Carry 20 A from a charging contact on a vehicle's front to the ring terminal of its cable. The contact lies in a recess of a plastic block; from the block's back face, the recess floor is 7.5 mm forward, and a 9 mm hole leads to it. Behind the block is a 3 mm steel wall with an opening 30 mm wide and 60 mm high; the hole's axis is 15 mm from its sides and 11 mm from its nearer end. An M5 screw runs through contact, part and terminal, and the terminal must sit clear behind the wall. The joint has to stay tight for years although the plastic creeps, and 200 parts are needed a year.

If the screw clamped the plastic, creep would loosen the joint and it would heat up. So the sleeve makes a continuous metal stack: contact, sleeve, terminal. The block only lies between the contact and the sleeve's collar, with 0.2 mm of float.

The sleeve is turned from copper bar, parted off and silver plated, which keeps the contact resistance of both end faces low. Its neck is 8.8 mm in diameter for the 9 mm hole and ends level with the recess floor. With a 5.5 mm bore for the screw, its section is π/4 × (8.8² − 5.5²) = 37 mm², or 0.54 A/mm² at 20 A.

The collar is 14 mm in diameter, too large to pass the block's hole, and gives the terminal a broad seat. It is 7 mm long, so the terminal sits 4.2 mm behind the steel wall. At least 4 mm of air remains between the collar and the edge of the opening.

The model, in build123d:

```python
"""Contact sleeve. Contact, sleeve and lug are clamped metal on metal; the block lies free between contact and collar."""

from build123d import *

CHARGE_SIZE = (96, 77, 12)
CONTACT_SUNK = 4.5
SLEEVE_D = 9
CONTACT_COLLAR = (14, 7)
CONTACT_FLOAT = 0.2
CLEARANCE = {3: 3.4, 4: 4.5, 5: 5.5, 6: 6.6, 8: 9, 10: 11}


def half_section(profile):
    """The section of a turned piece, from (diameter, z) points."""
    with BuildSketch(Plane.XZ) as section:
        Polygon(*[(d / 2, z) for d, z in profile], align=None)
    return section.sketch


CONTACT_BACK = -CONTACT_FLOAT - CONTACT_COLLAR[1]
CONTACT_SLEEVE = [(CLEARANCE[5], CONTACT_BACK), (CONTACT_COLLAR[0], CONTACT_BACK), (CONTACT_COLLAR[0], -CONTACT_FLOAT), (SLEEVE_D - 0.2, -CONTACT_FLOAT), (SLEEVE_D - 0.2, CHARGE_SIZE[2] - CONTACT_SUNK), (CLEARANCE[5], CHARGE_SIZE[2] - CONTACT_SUNK)]
profile = CONTACT_SLEEVE

with BuildPart() as piece:
    revolve(half_section(profile))

result = piece.part
```
